In a cargo drone, this part keeps two aluminium plates 46 mm apart, face to face, beside the end of a battery pack, while an M5 screw passes up through both plates and clamps them with about 5 kN into a threaded rod that locks the pack. The pack's end face is 13 mm from the screw's axis and a cover wall 12.5 mm on the other side, and the pack slides past whenever it is changed. It lives indoors and outdoors in showers, and 480 are needed a year.

The job is pure compression between two flat faces, so a plain tube does it. I turn it from 6061-T6 bar: 46 mm long, 12 mm outside, with a 5.5 mm bore that clears the M5 screw.

The end faces decide the diameter. With the outer edges broken by 0.3 mm, each has 78 mm² of contact, so 5 kN of clamping gives 64 MPa, which the post and aluminium plates bear without denting. A radius of 6 mm also leaves 7 mm to the pack and 6.5 mm to the cover wall.

Both ends are alike, so it can't be fitted the wrong way up. The length is the one size that matters, since it sets the gap between the plates.

CAD program (CadQuery, mm):

```python
"""Deck post."""

import cadquery as cq

CLEAR = {2.5: 2.9, 3: 3.4, 4: 4.5, 5: 5.5, 6: 6.6}
BREAK = 0.3
ARM_H = 46
POST_D = 12


def make_deck_post():
    return (
        cq.Workplane("XY")
        .circle(POST_D / 2)
        .circle(CLEAR[5] / 2)
        .extrude(ARM_H)
        .edges(cq.selectors.RadiusNthSelector(-1))
        .chamfer(BREAK)
    )


result = make_deck_post()
```
